Wire wound round a stator's teeth must not touch the iron's sharp ends, the rotor or the housing. Design the insulating end piece, one for each end of the stack.

- Datum: the stack's end face and axis.
- Iron: bore 97 mm, twelve teeth 14 mm wide, slots out to 68 mm from the axis along each tooth.
- Three radial slots, 3 mm wide and 4 mm long, on a 144 mm circle locate the piece.
- Slot liners stand 4 mm beyond the iron.
- Each coil has 72 turns of 1 mm wire, from 52.6 to 67.5 mm along the tooth. Its inner turns build up 5.3 mm deep, its outer ones 9.3 mm.
- A 95 mm rotor turns inside, and the housing's bore is 150 mm.
- 16 mm is free beyond the iron.
- 155 °C, then impregnation.
- 4,000 a year.

The piece is moulded in PPS with 40% glass, which keeps its shape at 155 °C. One mould serves both ends of the stack.

A 2 mm toothed plate covers the iron. On each tooth a crown rises to 5.5 mm, which lifts the wire 1.5 mm over the liners' ends; its 1.5 mm edge radius rounds the wire's bend. The crowns are cored from below, to avoid thick sections.

The inner turns reach 5.5 + 5.3 = 10.8 mm above the iron. Guards 1.6 mm thick stand to 12 mm on the rotor's side and hold them back. An outer rim stands to 10 mm on the housing's side. The outer turns reach 5.5 + 9.3 = 14.8 mm, within the 16 mm that is free, and so overtop the rim by 4.8 mm; there only their distance from the housing's bore, over 5 mm, keeps them off it. The outside is 148.5 mm, to pass the 150 mm bore.

Three 2.9 mm pegs enter the radial slots. The slots' flanks centre the cap and set its angle, while their length lets the moulding shrink by a varying amount.

CAD program (CadQuery, mm):

```python
"""Winding cap. Insulates an end of the stack, crowns its teeth, and keeps the end turns off the rotor and the housing."""

import math
import cadquery as cq

CORE_DRAFT, MOULDED_R = 2, 0.4
STATOR_BORE = 97
TEETH, TOOTH_W, TOOTH_FROM, TOOTH_TO, SLOT_MOUTH, TIP_T = 12, 14, 52, 68, 3.5, 1.5
SLOT_R, TIP_R = 0.5, 0.3
STACKING_HOLES, STACKING_PCD, STACKING_D = 3, 144, 3  # for the stacking pins, then for the end caps' pegs
CAP_D, CAP_BORE, CAP_T, CAP_WALL, CAP_DRAFT, PEG_L, PEG_PLAY = 148.5, 97.5, 2, 1.6, 1, 3, 0.1
CAP_GUARD_H, CAP_RIM_H, CAP_RIM_D = 10, 8, 143
CROWN_H, CROWN_R, CROWN_CORE_AT, CROWN_CORE_L = 5.5, 1.5, 60.3, 19.6  # on each tooth: it lifts the wire over the liners' ends and rounds its bend
SLOT_HALF_ANGLE = 180 / TEETH


def tan(degrees):
    return math.tan(math.radians(degrees))


def polar(radius, degrees):
    return radius * math.cos(math.radians(degrees)), radius * math.sin(math.radians(degrees))


def turned_by(point, degrees):
    c, s = polar(1, degrees)
    return point[0] * c - point[1] * s, point[0] * s + point[1] * c


def on_circle(diameter, count, start=0):
    return [polar(diameter / 2, start + 360 * k / count) for k in range(count)]


STACKING_PINS = on_circle(STACKING_PCD, STACKING_HOLES)


def slot_corners():
    """One side of a stator slot that lies along x, from its mouth to the middle of its floor."""
    return [(STATOR_BORE / 2 - 1, -SLOT_MOUTH / 2), (STATOR_BORE / 2 + TIP_T, -SLOT_MOUTH / 2), turned_by((TOOTH_FROM, TOOTH_W / 2), -SLOT_HALF_ANGLE),
            turned_by((TOOTH_TO, TOOTH_W / 2), -SLOT_HALF_ANGLE), (TOOTH_TO / math.cos(math.radians(SLOT_HALF_ANGLE)), 0)]


def stator_slot(depth):
    side = slot_corners()
    slot = cq.Workplane("XY").polyline(side + [(x, -y) for x, y in side[-2::-1]]).close().extrude(depth)
    slot = slot.edges("|Z").filter(lambda e: e.Center().x > side[2][0] - 0.1).fillet(SLOT_R)
    return slot.edges("|Z").filter(lambda e: abs(e.Center().x - side[1][0]) < 0.01).fillet(TIP_R)


def at_each_tooth(tool, start=0):
    return cq.Workplane("XY").polarArray(0, start, 360, TEETH).eachpoint(lambda loc: tool.val().moved(loc))


def drafted(middle, width, height):
    """The section of a wall that stands on the cap's floor and narrows upwards."""
    top = width / 2 - height * tan(CAP_DRAFT)
    return [(middle - width / 2, CAP_T), (middle + width / 2, CAP_T), (middle + top, CAP_T + height), (middle - top, CAP_T + height)]


def round_wall(middle, height):
    return cq.Workplane("XZ").polyline(drafted(middle, CAP_WALL, height)).close().revolve(360, (0, 0, 0), (0, 1, 0))


cap = cq.Workplane("XY").circle(CAP_D / 2).circle(CAP_BORE / 2).extrude(CAP_T)
cap = cap.cut(at_each_tooth(stator_slot(CAP_T), SLOT_HALF_ANGLE))

# the rim, with its foot rounded on both sides
cap = cap.union(round_wall(CAP_RIM_D / 2 + CAP_WALL / 2, CAP_RIM_H))
cap = (
    cap.edges("%CIRCLE")
    .filter(lambda e: abs(e.Center().z - CAP_T) < 0.01 and CAP_RIM_D / 2 - 0.01 < e.radius() < CAP_RIM_D / 2 + CAP_WALL + 0.01)
    .fillet(MOULDED_R)
)

# the guard
cap = cap.union(round_wall(CAP_BORE / 2 + CAP_WALL / 2 + 0.1, CAP_GUARD_H))

# a crown, from the guard to the rim
crown = (
    cq.Workplane("YZ")
    .workplane(offset=CAP_BORE / 2 + CAP_WALL / 2)
    .polyline(drafted(0, TOOTH_W, CROWN_H - CAP_T))
    .close()
    .extrude((CAP_RIM_D - CAP_BORE) / 2 - CAP_WALL / 4)
    .edges("|X and >Z")
    .fillet(CROWN_R)
)
# which is cored from below
core = (
    cq.Workplane("XY", origin=(CROWN_CORE_AT, 0, 0))
    .placeSketch(cq.Sketch().rect(CROWN_CORE_L, TOOTH_W - 2 * CAP_WALL).vertices().fillet(CROWN_R))
    .extrude(CROWN_H - CAP_T, taper=CORE_DRAFT)
    .faces(">Z")
    .edges()
    .fillet(MOULDED_R)
)
cap = cap.union(at_each_tooth(crown)).cut(at_each_tooth(core))

pegs = cq.Workplane("XY").pushPoints(STACKING_PINS).circle((STACKING_D - PEG_PLAY) / 2).extrude(-PEG_L, taper=CAP_DRAFT)
result = cap.union(pegs)
```
